When a beginner flies our quadcopter into a flat wall, the propellers must not touch it. Each of the four legs needs a bumper for this, which makes 800,000 a year.

Measure from the motor's axis and the floor. The propeller sweeps a 30 mm radius, and its tips run no lower than z = 30.9 mm. The leg below it is egg-shaped: 4.85 mm radius round the axis, with a lobe of 3.85 mm radius centred 5 mm toward the craft's middle. It has a shoulder at z = 15.6, and above z = 12.8 a slot on each side, 28 degrees wide, square to the arm. Small ribs stand 0.15 mm out of the leg. The part goes on from below, by hand.

The craft weighs 48.5 g and may fall 1 m onto one bumper, which is 0.48 J. Along each side of the craft, stay within 47 mm of the axis.

Polypropylene suits a part that has to give in a crash and spring back. Injection moulding makes it in one piece, parted along the middle of the rod.

A 2.4 mm rod forms a quarter arc of 39.9 mm radius, centred 3.4 mm inboard of the axis. Its inner side stays 5.2 mm outside the blade tips at the closest. The arc's top is at z = 27.5, 3.4 mm below the tips. This does not make a bent guard pass under them. A wall along the craft's side pushes the arc 12 mm above the spokes' roots and 32 mm outside them, so the arc swings up as it goes in, by over 2 mm for each millimetre. The 3.4 mm are gone before it has moved 2 mm inward. Whether a bent guard then meets the blades, or lets the wall reach them, must be tested before the mould is made, by flying into a wall at full speed. The low arc's cost is that a shelf edge at blade height is not kept off.

Two spokes climb from a ring 2.8 mm high with a 1.1 mm wall. The ring copies the egg shape, so it cannot turn, and it stops at the shoulder. Two barbs 0.4 mm deep snap into the slots. They have a long ramp for going on and a steep one for coming off. Whether they hold in the 1 m fall is to be tested.

CAD program (build123d, mm):

```python
"""Guard. Its origin is on the floor under the motor's axis."""

import math
from build123d import *

DRAFT = 0.7
LOBE_IN, LOBE_LESS = 5, 1  # the lobe's centre, and how much smaller its radius is
LEG_R = 4.85
RING_BOTTOM, RING_TOP, RING_WALL = 12.8, 15.6, 1.1
CATCH = 0.4
CATCH_Z = RING_BOTTOM + 0.5
CATCH_ARC = 20
RING_Z = RING_BOTTOM + 1.25  # where the spokes leave the ring
ROD_D, ARC_IN, ARC_R, ARC_Z, ARC_HALF = 2.4, 3.4, 39.9, 26.3, 45
SPOKE = [(6, RING_Z), (22, 17.9), (37.4, 24.8)]  # distance from the arc's centre, height
CORNER = 3.5  # degrees of the arc that its corner takes


def level(z):
    return Plane.XY.offset(z)


def egg(r, z, lobe=LOBE_IN):
    """The leg's outline at height z: radius r round the motor, and the lobe."""
    lean = math.asin(LOBE_LESS / lobe)
    corners = [(x - s * math.sin(lean), way * s * math.cos(lean)) for x, s, way in ((0, r, 1), (-lobe, r - LOBE_LESS, 1), (-lobe, r - LOBE_LESS, -1), (0, r, -1))]
    with BuildSketch(level(z)) as outline:
        with BuildLine():
            Line(*corners[:2])
            ThreePointArc(corners[1], (LOBE_LESS - lobe - r, 0), corners[2])
            Line(*corners[2:])
            ThreePointArc(corners[3], (r, 0), corners[0])
        make_face()
    return outline.sketch


def at(radius, angle, z):
    return Vector(radius * math.cos(math.radians(angle)) - ARC_IN, radius * math.sin(math.radians(angle)), z)

with BuildPart() as guard:
    with BuildLine() as rod:
        spokes = [ThreePointArc(*(at(r, way * ARC_HALF, z) for r, z in SPOKE)) for way in (-1, 1)]
        arc = ThreePointArc(*(at(ARC_R, way * (ARC_HALF - CORNER), ARC_Z) for way in (-1, 0, 1)))
        Spline(spokes[0] @ 1, arc @ 0, tangents=[spokes[0] % 1, arc % 0], tangent_scalars=[1.2, 1.2])
        Spline(arc @ 1, spokes[1] @ 1, tangents=[arc % 1, -(spokes[1] % 1)], tangent_scalars=[1.2, 1.2])
    with BuildSketch(Plane(spokes[0] @ 0, z_dir=spokes[0] % 0)):
        Circle(ROD_D / 2)
    sweep(path=rod.wire())
    extrude(egg(LEG_R + RING_WALL, RING_BOTTOM), RING_TOP - RING_BOTTOM)
    for end in (RING_TOP, RING_BOTTOM):
        extrude(egg(LEG_R, CATCH_Z), end - CATCH_Z, taper=-DRAFT, mode=Mode.SUBTRACT)
    chamfer(guard.faces().filter_by(Plane.XY).sort_by(Axis.Z)[-1].inner_wires()[0].edges(), 0.3)
    # Two barbs snap into the leg's slots: a long ramp on, a steep one off
    for side in (90, -90):
        with BuildSketch(Plane.XZ.rotated((0, 0, side - CATCH_ARC / 2))):
            Polygon((LEG_R + 0.1, RING_BOTTOM + 0.02), (LEG_R + 0.1, RING_TOP - 0.4), (LEG_R - CATCH - 0.02, CATCH_Z + 0.2), (LEG_R - CATCH - 0.03, CATCH_Z), align=None)
        revolve(axis=Axis.Z, revolution_arc=CATCH_ARC)

result = guard.part
```
